- This block turns a drive screw's rotation into the push that raises a scissor lift stage.
- Datum: its pivot axis, at mid length. x runs along the travel, z is up.
- It slides 43.8 mm at up to 5 mm/s on a hard-anodised way, 21 mm wide, whose face is 6 mm below the axis. A strap 24 mm wide and 3 mm thick lies 6 mm above the axis and guides it sideways.
- Steel drive screw, M6 x 1, along x at z = -1.5.
- Two pivot studs, one each side, with 8 mm journals seated 4 mm deep and M5 x 0.5 feet that reach 9.2 mm in. The flanges of the link bushes face it at y = ±15.05.
- A magnet, 3 x 1.5 mm, sits at x = -3.5, y = -12.5, facing down to a sensor.
- Load: 920 N along the screw, shared by the studs, and up to 190 N down.
- Greased, in clean rooms. 400 a year.

The slot is only 12 mm high, which leaves no room for a separate nut. The block itself is tapped M6 x 1 and made of C360 brass, which runs on both the steel screw and the anodised way.

It is 12 mm long. The thread bears on about π × 5.35 × 0.54 × 12 = 109 mm², so 920 N gives 8.4 MPa.

The width is 30 mm, up to the bush flanges. The body is 11.93 mm high, which leaves 0.07 mm in the slot, less about 0.01 mm for the way's coating, so no slider has to be fitted to its slot. Two cheeks rise beside the strap, 24.1 mm apart, and guide the block sideways.

The stud seats are 8 mm bores, 4 mm deep, with the M5 x 0.5 thread behind. Their drillings end 1.3 mm short of the screw's thread. The magnet lies in a blind pocket, sunk 0.1 mm behind the sliding face.

Milled from bar, with no coating.

CAD program (build123d, mm):

```python
"""Drive slider."""

from build123d import *

PITCH = {2.5: 0.45, 3: 0.5, 4: 0.7, 5: 0.8, 6: 1}
LEAD_IN = 0.3
BASE_THICKNESS = 15
PIVOT_HEIGHT = 8.5  # above each plate
PIVOT_Z = BASE_THICKNESS + PIVOT_HEIGHT
SLIDER_LENGTH = 12
SLIDER_WIDTH = 30
SLIDE_PLAY = 0.07  # in the slot; it lies on the strap's side, as the load keeps the slider on its way
WAY_COAT = 0.01  # the way's anodising grows into it
CHEEK_PLAY = 0.1
CHEEK_HEIGHT = 8  # above the pivot
CHEEK_CHAMFER = 1.5
MAGNET_SEAT = (3.1, 1.6)  # the magnet lies sunk, its south pole down
MAGNET_AT = (-3.5, -12.5)
SLOT_HEIGHT = 12
STRAP_WIDTH = 24
BUSH_BORE = 8  # H7, of the link bushes; the stud seats here share it, and nothing is pressed in
STUD_PILOT = 4
STUD_FOOT = 9.2  # pilot and thread
FOOT_THREAD = 5  # M5 x 0.5
FOOT_PITCH = 0.5
SLIDER_THREAD_DEPTH = STUD_FOOT + 1.5 * FOOT_PITCH
AXIS_Z = 22
SCREW_D = 6  # M6 x 1


def facing(direction, *points):
    """Places on a face whose outward normal is direction."""
    return Locations(*[Plane(origin=p, z_dir=direction).location for p in points])


def outline(corners, plane=Plane.XY):
    """A closed outline from (x, y, corner radius)."""
    with BuildSketch(plane) as sketch:
        Polygon(*[c[:2] for c in corners], align=None)
        for x, y, radius in corners:
            if radius:
                fillet(sketch.vertices().sort_by_distance((x, y, 0))[0], radius)
    return sketch.sketch


def drilled_depth(size, depth, pitch=None):
    return depth + 1.5 * (pitch or PITCH[size])


def tapped(size, depth, pitch=None):
    Hole(size / 2, depth)
    Hole((size - (pitch or PITCH[size])) / 2, drilled_depth(size, depth, pitch))


def seat(diameter, depth):
    Hole(diameter / 2, depth)
    Cone(diameter / 2, diameter / 2 + LEAD_IN, LEAD_IN, align=(Align.CENTER, Align.CENTER, Align.MAX), mode=Mode.SUBTRACT)


def rectangle(xs, ys, radius=0):
    return [(xs[0], ys[0], radius), (xs[1], ys[0], radius), (xs[1], ys[1], radius), (xs[0], ys[1], radius)]


SLIDER_HALF = SLOT_HEIGHT / 2 - WAY_COAT
GROOVE_FLOOR = SLOT_HEIGHT - SLIDE_PLAY - SLIDER_HALF
SLIDER_GROOVE = STRAP_WIDTH + CHEEK_PLAY
SLIDER_OUTLINE = rectangle((-SLIDER_LENGTH / 2, SLIDER_LENGTH / 2), (-SLIDER_WIDTH / 2, SLIDER_WIDTH / 2))


def make_upper_slider():
    with BuildPart() as slider:
        extrude(outline(SLIDER_OUTLINE, Plane.XY.offset(-SLIDER_HALF)), SLIDER_HALF + CHEEK_HEIGHT, dir=(0, 0, 1))
        chamfer(slider.edges().filter_by(Axis.Y).group_by(Axis.Z)[-1], CHEEK_CHAMFER)
        with Locations((0, 0, GROOVE_FLOOR)):
            Box(SLIDER_LENGTH, SLIDER_GROOVE, CHEEK_HEIGHT, align=(Align.CENTER, Align.CENTER, Align.MIN), mode=Mode.SUBTRACT)
        for side in (-1, 1):
            with facing((0, side, 0), (0, side * SLIDER_WIDTH / 2, 0)):
                seat(BUSH_BORE, STUD_PILOT)
                tapped(FOOT_THREAD, SLIDER_THREAD_DEPTH, FOOT_PITCH)
    return slider.part


with BuildPart() as slider:
    add(make_upper_slider())
    with facing((1, 0, 0), (0, 0, AXIS_Z - PIVOT_Z)):
        Hole(SCREW_D / 2, SLIDER_LENGTH)
    with facing((0, 0, -1), (*MAGNET_AT, -SLIDER_HALF)):
        Hole(MAGNET_SEAT[0] / 2, MAGNET_SEAT[1])

result = slider.part
```
